Design the ring that clamps a pair of screw bearings in their block and carries the rear end buffer of an electric cylinder.

The datum is the top face of the bearings. Their outer rings are 32 mm across, and only these may be touched: everything inside 26 mm turns or belongs to the seals. The block's face lies 0.5 mm below the datum, with four M4 threads for 16 mm screws, evenly spaced on a 39 mm circle. A turning collar, 17 mm across, passes through the middle. The barrel around it has a 50 mm bore.

On top goes a bonded polyurethane ring, 42 x 22 x 6 mm. It covers most of each screw head and needs centring. It must be free to squeeze by at least 4 mm before the moving striker meets metal. When the cylinder pulls, the bearings press up with 4 kN. Greased surroundings. 600 a year.

Four M4 screws share 4 kN, 1 kN each, and the ring has to carry that from the bearing's edge out to the screw circle. I use steel 5 mm thick, turned from free-cutting bar and blackened. Its bearing side is faced in the lathe.

The outside is 49.5 mm, which leaves 0.25 mm to the barrel all round. The 18 mm hole clears the collar by 0.5. A relief 26 mm wide and 1 deep on the underside keeps the ring off the turning parts, so it bears on the outer ring only.

The screws are countersunk because the buffer lies over them. A neck 21.7 mm across centres the buffer and leaves 0.15 mm all round for glue. It is only 1.5 mm high, so the buffer can give 4.5 mm. The price is that the buffer has to be peeled off to reach the screws.

The part in build123d (millimetres):

```python
"""Retainer."""

from build123d import *

BOND = 0.3  # room for glue inside the bumpers
CLEAR = {3: 3.4, 4: 4.5, 5: 5.5, 8: 9, 16: 17}  # clearance holes
SUNK = {3: (6.8, 2), 4: (9, 2.5), 5: (11.2, 3)}  # ISO 10642: countersink, key
BLOCK_THROAT = 26
RETAINER_D, RETAINER_T, RETAINER_PCD, RETAINER_NECK, RETAINER_RELIEF = 49.5, 5, 39, 1.5, (BLOCK_THROAT, 1)
SCREW_HOLE = 18  # where screw and collar pass retainer and striker ring
REAR_BUMPER = (42, 22, 6)
UP = (Align.CENTER, Align.CENTER, Align.MIN)
FLIP = Rot(180, 0, 0)


def points(pattern):
    return [(round(place.position.X, 3), round(place.position.Y, 3)) for place in pattern.local_locations]


RETAINER_HOLES = points(PolarLocations(RETAINER_PCD / 2, 4))

with BuildPart() as retainer:
    Cylinder(RETAINER_D / 2, RETAINER_T, align=UP)
    Cylinder((REAR_BUMPER[1] - BOND) / 2, RETAINER_T + RETAINER_NECK, align=UP)  # centres the bumper
    with Locations(FLIP):
        CounterBoreHole(SCREW_HOLE / 2, RETAINER_RELIEF[0] / 2, RETAINER_RELIEF[1])  # bears on the outer ring only
    with Locations(*[(x, y, RETAINER_T) for x, y in RETAINER_HOLES]):
        CounterSinkHole(CLEAR[4] / 2, SUNK[4][0] / 2, counter_sink_angle=90)

result = retainer.part
```
